An aluminium piston slides in an anodised aluminium bore, and the two must never rub. A ring in a groove on the piston is to carry it.

- Bore 63 mm.
- Piston rim 62.2 mm; groove 60 mm at the root and 6.2 mm wide.
- The ring must go on over the rim, without tools that could mark the piston.
- About 70 N sideways, at up to 500 mm/s.
- Greased once, for life; 5 to 60 °C.
- It need not seal.
- 10,000 a year.

Acetal slides well on anodised aluminium with little grease, and it is springy enough to open over the rim. At this volume it is moulded to its final shape, split included, with no machining after.

The ring is 60 mm inside, 62.8 mm outside and 6 mm wide. That gives 0.2 mm of play in the bore and 0.2 mm along the groove. At 1.4 mm thick it stands 0.3 mm proud of the rim all round, so it meets the bore first. Pressure under the side load is only 0.19 MPa (70 / (62.8 × 6)).

The 2 mm split does two jobs. It lets the ring spring open over the 62.2 mm rim, and it takes up growth: from 20 to 60 °C the acetal lengthens about 0.7 mm more than the aluminium round the circle, so the ends never meet and the ring cannot jam.

CAD program (CadQuery, mm):

```python
"""Wear ring."""

import cadquery as cq

BORE = 63
WEAR_ROOT_D = 60
WEAR_W = 6
WEAR_D = BORE - 0.2
SPLIT_GAP = 2
inside = WEAR_ROOT_D
outside = WEAR_D
width = WEAR_W

ring = (
    cq.Workplane("XY")
    .circle(outside / 2)
    .circle(inside / 2)
    .extrude(width / 2, both=True)
)
split = cq.Workplane("XY").box(SPLIT_GAP, outside, 2 * width, centered=(True, False, True))

result = ring.cut(split)
```
